Inside a hollow robot joint, this part joins the motor's magnet ring to the reducer's input and carries the brake disc and an encoder hub. It turns at up to 3,200 rpm.

Datum: the reducer's input face, with distances away from the reducer.

- Reducer input: 62 mm across, six M4 threads on 52 mm.
- Magnet ring: bore 72 mm, from 2 to 31 mm, bonded.
- Ball bearing: 35 × 47 × 7 mm, from 39.4 to 46.4 mm.
- Brake: from 47 to 69 mm. Its disc has a 34.96 mm bore with two flats 34.06 mm apart, and must slide.
- Encoder hub: bore 33.94 mm, from 69.5 to 76.5 mm, where the cable tube's bearing begins; held by set screws.
- A fixed-length cable tube 30 mm across runs through the middle at another speed and mustn't be touched.
- Torque: motor 5 N m at its peak, brake 5 N m.
- 200 a year.

Every neighbour sits on one axis, so this is a lathe part with its diameters falling toward the rear. Each piece then slides on from its own end.

Plain torsion hardly matters. At the brake's flats the wall is only 1.25 mm, yet 5 N m gives about 2.4 MPa of shear there. The grip on the flats matters more. Each is only 7.9 mm wide and the disc bears on its edge, so 5 N m presses on each with about 630 N and pinches the tube. Reckoned as a free ring 20 mm long, the wall bends at about 400 MPa. I choose 42CrMo4, quenched and tempered to yield at 650 MPa or more, because the brake disc works against those narrow flats at every stop, and because the bearing seat can be ground. That seat is 35.012 mm, for a light press fit.

The bore is 31.5 mm, which leaves about 0.75 mm round the cable tube. A lip 2.5 mm high centres the shaft on the reducer's 62 mm input. Six M4 screws pass through the 31 mm deep hub from behind, where they can still be reached with the magnets on. A shoulder 76 mm across stops the magnet ring at 2 mm.

The two flats are milled 34 mm apart after turning, which leaves the disc 0.06 mm to slide. Behind them the shaft steps down to 33.9 mm for the encoder hub, and ends at 76 mm, 0.5 mm short of the cable tube's bearing.

CAD program (build123d, mm):

```python
"""Large rotor shaft. z = 0 is the reducer's mounting seat: the brief's datum face lies at z = -43, and its distances run toward -z."""

import math
from functools import cache
from build123d import *

class Sizes:
    """A set of named sizes."""

    def __init__(self, **sizes):
        vars(self).update(sizes)


BOARD_T = 1.6
LARGE = Sizes(name="Large", barrel=168, length=177, cap=12, cap_r=7, port_at=94, port_out=100, wall=5, lap=15, spigot=138, rear_bore=144, ring=14, cap_ring=13, cap_screw_l=16, screw=5, port_screw_l=20, dowel=(8, 20),
              gear=40, ratio=160, gear_torques=(382, 586, 841), speed=120, gear_grams=(3450, 1150, 400),
              flange_d=160, flange_t=11, pcd=146, gear_screw=6, body=127, depth=36, out_z=27, in_z=43, gear_bore=42, gear_shaft=52,
              out_d=112, out_pcd=84, in_d=62, in_pcd=52, in_screw=4, counterbore=11.1, gear_screw_l=30, out_screw_l=16,
              stator=115, stack=25, coil=6.5, gap_d=87, rotor_bore=72, rim=2.8, slots=24, poles=28, torque=4.3, kt=0.112, amps=(32, 45), motor_grams=(549, 370, 367),
              casing_d=134, casing_t=6, bearing=(35, 47, 7), tube_bearing=(30, 37, 4), tube_bore=26, shaft_bore=31.5,
              brake=(96, 22), brake_pcd=84, brake_screw=4, brake_screw_l=30, brake_torque=5, brake_grams=(620, 70), encoder_l=11, lead_d=7, core_d=1.3)
MEDIUM = Sizes(name="Medium", barrel=148, length=155, cap=11.5, cap_r=6, port_at=80, port_out=88, wall=4.5, lap=13, spigot=122, rear_bore=126, ring=12, cap_ring=11, cap_screw_l=16, screw=4, port_screw_l=16, dowel=(6, 16),
               gear=32, ratio=120, gear_torques=(178, 281, 459), speed=150, gear_grams=(2250, 720, 230),
               flange_d=138, flange_t=10, pcd=126, gear_screw=5, body=110, depth=31, out_z=24, in_z=38, gear_bore=32, gear_shaft=40,
               out_d=92, out_pcd=72, in_d=50, in_pcd=41, in_screw=3, counterbore=9.5, gear_screw_l=25, out_screw_l=12,
               stator=100, stack=15, coil=6, gap_d=75, rotor_bore=62, rim=2.5, slots=24, poles=28, torque=2.4, kt=0.12, amps=(19, 31), motor_grams=(255, 250, 177),
               casing_d=116, casing_t=5, bearing=(25, 37, 7), tube_bearing=(20, 27, 4), tube_bore=17, shaft_bore=21.5,
               brake=(80, 18), brake_pcd=72, brake_screw=3, brake_screw_l=25, brake_torque=3.2, brake_grams=(370, 45), encoder_l=11, lead_d=5.5, core_d=1.1)
SMALL = Sizes(name="Small", barrel=102, length=112, cap=14, cap_r=4, port_at=54, port_out=62, wall=4, lap=9.5, spigot=80, rear_bore=80, ring=9, cap_ring=10, cap_screw_l=20, screw=3, port_screw_l=12, dowel=(4, 12),
              gear=20, ratio=100, gear_torques=(52, 64, 107), speed=180, gear_grams=(670, 230, 80),
              flange_d=93, flange_t=7, pcd=85, gear_screw=3, body=70, depth=21, out_z=19, in_z=26.5, gear_bore=21, gear_shaft=26,
              out_d=60, out_pcd=46, in_d=36, in_pcd=29, in_screw=3, counterbore=6.35, gear_screw_l=16, out_screw_l=10,
              stator=70, stack=10, coil=5, gap_d=51, rotor_bore=40, rim=2, slots=18, poles=20, torque=0.75, kt=0.12, amps=(6, 9), motor_grams=(89, 103, 72),
              casing_d=77, casing_t=4, bearing=(20, 27, 4), tube_bearing=(15, 21, 4), tube_bore=13, shaft_bore=16,
              brake=(60, 11), brake_pcd=52, brake_screw=3, brake_screw_l=16, brake_torque=1, brake_grams=(130, 15), encoder_l=10, lead_d=3, core_d=1)
GEAR_EFFICIENCY = 0.75
BIG_BOARD = Sizes(name="Large", d=116, flat=50, hole=27, pcd=72, screws=(4, 45), motor_ring=(50, 64.5), ring_seat=52, output_ring=44.5, amps=LARGE.amps[1],
                  tracks=(("iC-MU200", 32), ("iC-MU150", 64)), lead_x=55.5, sockets={"port": (16, 43, 0), "tube": (16, 49, 180), "motor": (22, 49, 270), "wrist": (10, 49, 90)})
SMALL_BOARD = Sizes(name="Small", d=78, flat=33, hole=14, pcd=53, screws=(3, 90), motor_ring=(30, 44.5), ring_seat=33, output_ring=29, amps=SMALL.amps[1],
                    tracks=(("iC-MU", 32), ("iC-MU200", 32)), lead_x=35, sockets={"port": (10, 30, 50), "tube": (10, 31, 180), "motor": (14, 31, 270)})
RING_T = 2
READER_T = 1
READER_GAP = 0.5
WAVE_T = 0.6
BAND_T = 1.5
CAP_WALL = 2
JOINT_GAP = 1
for j, board in ((LARGE, BIG_BOARD), (MEDIUM, BIG_BOARD), (SMALL, SMALL_BOARD)):
    j.board = board
    j.mouth = j.out_z - 2  # the housing's end at the output
    j.face = j.mouth + JOINT_GAP  # the next link's port begins here
    j.rear, j.port_z, j.port_d = j.mouth - j.length, j.mouth - j.port_at, j.barrel - 8
    j.band_d = j.port_d - 2 * BAND_T
    j.seal_bore, j.seal_d, j.cap_pcd = j.band_d - 10, j.flange_d + 2, j.rear_bore + 7
    j.flange_top = j.face + j.lap
    j.web = j.flange_top - j.out_z - j.gear_screw - 0.5  # under the heads of the output flange's screws
    j.hub = j.stack + 6
    j.hub_end = -j.in_z - j.hub
    j.stack_z = j.hub_end + 2
    j.coil_floor = j.stack_z - j.coil - 2
    j.casing_end = j.coil_floor - j.bearing[2] - 2.5
    j.bearing_top = j.casing_end + WAVE_T + j.bearing[2]
    j.lead_r = (j.brake[0] + j.lead_d + 2) / 2 + 0.3
    j.brake_end = j.casing_end - j.brake[1]
    j.encoder_top = j.brake_end - 0.5
    j.ring_z = j.encoder_top - j.encoder_l - RING_T
    j.board_z = j.ring_z - READER_GAP - READER_T
    j.headroom = j.board_z - BOARD_T - (j.rear - j.cap + CAP_WALL)  # from the board to the cap's floor
    j.brake_bore = min(j.bearing[0] + 6, j.bearing[1] - 5)  # of the brake's friction plate, which backs the whole wave washer
    j.flats = j.bearing[0] - 1
    j.rpm = j.speed * j.ratio // 6
    j.rated, j.peak = [int(j.kt * amps * j.ratio * GEAR_EFFICIENCY) for amps in j.amps]  # at the joint, within the reducer's mean and peak torque
PITCH = {3: 0.5, 4: 0.7, 5: 0.8, 6: 1, 8: 1.25, 10: 1.5}
CLEAR = {3: 3.4, 4: 4.5, 5: 5.5, 6: 6.6, 8: 9, 10: 11}
DOWN = (Align.CENTER, Align.CENTER, Align.MAX)


def polar(r, degrees, z=0):
    return Vector(r * math.cos(math.radians(degrees)), r * math.sin(math.radians(degrees)), z)


def ring(pcd, count, z=0, start=0):
    return [Pos(polar(pcd / 2, start + 360 * k / count, z)) for k in range(count)]


def corners(points):
    """Lines and arcs (start, end, centre) round points (u, v); a third number is a radius, or a chamfer if negative."""
    flat, cut = [Vector(p[0], p[1]) for p in points], []
    for k, p in enumerate(points):
        here, size = flat[k], p[2] if len(p) > 2 else 0
        a, b = (flat[k - 1] - here).normalized(), (flat[(k + 1) % len(flat)] - here).normalized()
        half = math.radians(a.get_angle(b)) / 2
        back = size / math.tan(half) if size > 0 else -size
        cut.append((here + a * back, here + b * back, here + (a + b).normalized() * size / math.sin(half) if size > 0 else None))
    runs = [run for k, c in enumerate(cut) for run in (c, (c[1], cut[(k + 1) % len(cut)][0], None))]
    return [run for run in runs if (run[1] - run[0]).length > 1e-6]


def shape(points, plane=Plane.XY):
    edges = [Edge.make_line(a, b) if c is None else Edge.make_three_point_arc(a, c + (a + b - c * 2).normalized() * (a - c).length, b)
             for a, b, c in corners(points)]
    return Face(Wire(edges)).moved(plane.location)


def section(points):
    """Half section of a turned piece from (diameter, z)."""
    return shape([(p[0] / 2, *p[1:]) for p in points], Plane.XZ)


def holes(at, d, depth, kind="drill", blind=False, sink=0, pitch=None):
    """Like holes that run down the z of their places. kind: drill, tap, ream, or cut (by the cutter or laser that cuts the outline)."""
    return Sizes(at=list(at), d=d, depth=depth, kind=kind, blind=blind, sink=sink, pitch=pitch or PITCH.get(d))


def cut_holes(*sets):
    for h in sets:
        with Locations(*h.at):
            with Locations((0, 0, 0.5)):
                Cylinder(h.d / 2, h.depth + (0.5 if h.blind else 1), align=DOWN, mode=Mode.SUBTRACT)
            if h.kind == "tap" and h.blind:  # the core hole goes on under the thread
                Cylinder((h.d - h.pitch) / 2, h.depth + 2 * h.pitch, align=DOWN, mode=Mode.SUBTRACT)
            if h.sink:
                with Locations((0, 0, 0.5)):
                    Cone(h.d / 2, h.sink / 2 + 0.5, (h.sink - h.d) / 2 + 0.5, align=DOWN, mode=Mode.SUBTRACT)


SIDES = (-1, 1)


def shaft_section(j, stock=0):
    """stock: what the lathe leaves on the bearing's seat for the grinder."""
    d, _, wide = j.bearing
    top, rotor_top, hub = 2.5 - j.in_z, j.hub_end + j.stack + 4, j.rotor_bore - 0.03
    seat_end, tail = j.bearing_top - wide, j.encoder_top - j.encoder_l + 4.5
    return [(j.shaft_bore, -j.in_z), (j.in_d + 0.03, -j.in_z), (j.in_d + 0.03, top, -0.3), (j.rotor_bore + 4, top, -0.3), (j.rotor_bore + 4, rotor_top),
            (hub, rotor_top), (hub, j.hub_end, -0.3), (d + 2, j.hub_end), (d + 2, j.bearing_top), (d + 0.012 + stock, j.bearing_top), (d + 0.012 + stock, seat_end),
            (d - 0.1, seat_end - 0.5), (d - 0.1, j.encoder_top), (j.flats - 0.1, j.encoder_top), (j.flats - 0.1, tail, -0.3), (j.shaft_bore, tail)]


def shaft_holes(j):
    return [holes(ring(j.in_pcd, 6, -j.in_z), CLEAR[j.in_screw], j.hub)]


@cache
def make_rotor_shaft(j):
    with BuildPart() as shaft:
        revolve(section(shaft_section(j)), Axis.Z)
        cut_holes(*shaft_holes(j))
        with Locations(*[(0, s * (j.flats / 2 + 2), j.casing_end) for s in SIDES]):  # two flats drive the brake's disc
            Box(j.flats, 4, j.casing_end - j.encoder_top + 0.01, align=DOWN, mode=Mode.SUBTRACT)
    return shaft.part


result = make_rotor_shaft(LARGE)
```
